- Small guide wheel inside a robotic thumb's root. It turns a tendon by up to 72° so that it reaches the right side of the next joint.
- Tendon: 0.6 mm UHMWPE braid, up to 0.85 mm where spliced. It must not run on a root under eight diameters of the plain braid.
- Tendon pull: 200 N at full grip, 340 N in a knock. It moves slowly, back and forth.
- Axle: a hardened 2.01 mm pin, fixed.
- Room: a pocket 2.2 mm wide, which reaches 3.7 mm from the pin's centre to either side.
- Two per hand, 400 a year. Greased once at assembly.

A ball bearing small enough to fit could not bear this pull, so the wheel is its own bearing: phosphor bronze, turned from bar and nickel plated, with a 2.07 mm bore on the pin.

The groove's root is 4.8 mm, exactly eight tendon diameters. The rim is 5.9 mm, which leaves 0.75 mm to the pocket's ends, so the tendon passes freely even though it stands about level with the rim.

Overall width is 2.1 mm and the groove takes 1.6 of it. The splice fits with room to spare, and two 0.25 mm flanges keep the tendon off the pocket's walls.

At 72° of turn the pin carries 2 x 200 x sin 36° = 235 N. Over 2.01 x 2.1 mm that is about 56 MPa, and 95 MPa in a knock. This is high for a plain bearing and acceptable only because the motion is slow and short; wear is still to be tested.

The part in CadQuery (millimetres):

```python
"""Turning sheave."""

import cadquery as cq

PIN_RUN = 2.07
GROOVE_W = 1.6
TURN_SHEAVE_D = 5.9
TURN_SHEAVE_ROOT = 4.8
TRACK_IDLER_W = 2.1

result = (
    cq.Workplane("XY")
    .circle(TURN_SHEAVE_D / 2)
    .circle(PIN_RUN / 2)
    .extrude(TRACK_IDLER_W / 2, both=True)
    .cut(
        cq.Workplane("XY")
        .circle(TURN_SHEAVE_D / 2 + 1)
        .circle(TURN_SHEAVE_ROOT / 2)
        .extrude(GROOVE_W / 2, both=True)
    )
)
```
